On top of a robot vacuum cleaner, a small point of light between two buttons shows its state. The light comes from an indicator up to 1 mm high on a circuit board, and this part brings it to the surface. Take the underside of the cover plate as zero: the plate is 2.7 mm thick there, with a 1.57 mm hole through it, and the board's top lies 6.3 mm below, with the indicator under the hole. Keep within 3 mm of the hole's axis. The part goes in from below before the board is fitted, and must not come out upward. It sees room temperature, dust and a damp cloth; we need 50,000 a year.

The part has to carry light over about 8 mm and stay in a hole without other pieces. Clear acrylic, injection moulded, does both.

The upper rod is 1.6 mm in diameter over its whole length, 0.03 mm more than the hole, so it presses in and holds. It is 2.7 mm long and ends flush with the cover, where it collects no dirt. Below the plate the guide steps out to 3.4 mm. That shoulder sets the depth and stops the guide from passing through. The mould parts there too, so the line stays hidden.

The thick part runs 4.9 mm down and ends 1.4 mm above the board, which leaves 0.4 mm over the tallest indicator. It tapers by 2 degrees a side, to 3.06 mm, so that it leaves the mould without drag marks that would scatter light. Its lower face is still nearly twice as wide as the rod, which allows for an indicator soldered slightly off centre.

CAD program (FreeCAD, mm):

```python
"""Light guide. The cover plate's underside lies at z = 73, the board's underside at 65.5 and its top at 66.7; the hole's axis is the z axis."""

import FreeCAD as App
import Part
from FreeCAD import Vector
from math import radians, tan

PANEL_Z = 73
PILL_TOP = 75.7
KEY_BOARD_Z = 65.5

pill = Part.makeCylinder(0.8, PILL_TOP - PANEL_Z, Vector(0, 0, PANEL_Z))

high = PANEL_Z - (KEY_BOARD_Z + 2.6)
post = Part.makeCone(1.7, 1.7 - high * tan(radians(2)), high, Vector(0, 0, PANEL_Z), Vector(0, 0, -1))

result = pill.fuse(post).removeSplitter()
Part.show(result)
```
